A bar magnet, 3 mm in diameter and 50 mm long, collects magnetic beads through the wall of a disposable plastic sleeve. I need the tube that houses it.

It seats on the stem's shoulder, the datum, over a spigot 3.15 mm in diameter and 10 mm long. Its lower end is closed by a stainless disc, 3.15 mm in diameter and 0.4 mm thick, set flush and welded round its edge. The magnet rests on that disc.

At the bottom of the stroke the sleeve's inside floor is 61.5 mm below the shoulder. The rod should come as near to it as it can without touching. The sleeve narrows from 5.6 mm inside at its mouth to 4.6 mm at the floor, and the rod needs at least 0.3 mm a side to slide in by motor.

Nothing may weaken the magnet's field. The chamber is wiped with ethanol. 14,400 a year.

Every tenth of a millimetre between magnet and beads weakens the pull, so the tube should be thin and must not carry the field itself. Stainless 304 is largely non-magnetic and stands ethanol.

The sleeve's 4.6 mm end, less 0.3 mm a side, allows 4 mm outside. The bore is 3.2 mm: 0.1 mm a side round the magnet, and 0.05 mm in all round the spigot and the disc. That leaves a 0.4 mm wall, and the magnet's surface lies 0.5 mm from the outside of the rod.

The length is 61 mm. It stops 0.5 mm above the sleeve's floor, and it holds the disc, the magnet and the spigot (0.4 + 50 + 10 = 60.4 mm) with 0.6 mm to spare, so the magnet can't keep the tube off its shoulder.

Drawn tube already has both diameters. Cold drawing makes 304 somewhat magnetic, so the tube must be ordered annealed after its last draw. Only the ends are faced on a lathe; the upper one squares the rod on its shoulder.

The model, in CadQuery:

```python
"""Rod tube. Z runs up from its lower, closed end; the stem's shoulder is at z = ROD_L."""

import cadquery as cq

ROD_D = 4
ROD_BORE = 3.2
ROD_L = 61

result = cq.Workplane("XY").circle(ROD_D / 2).circle(ROD_BORE / 2).extrude(ROD_L)
```
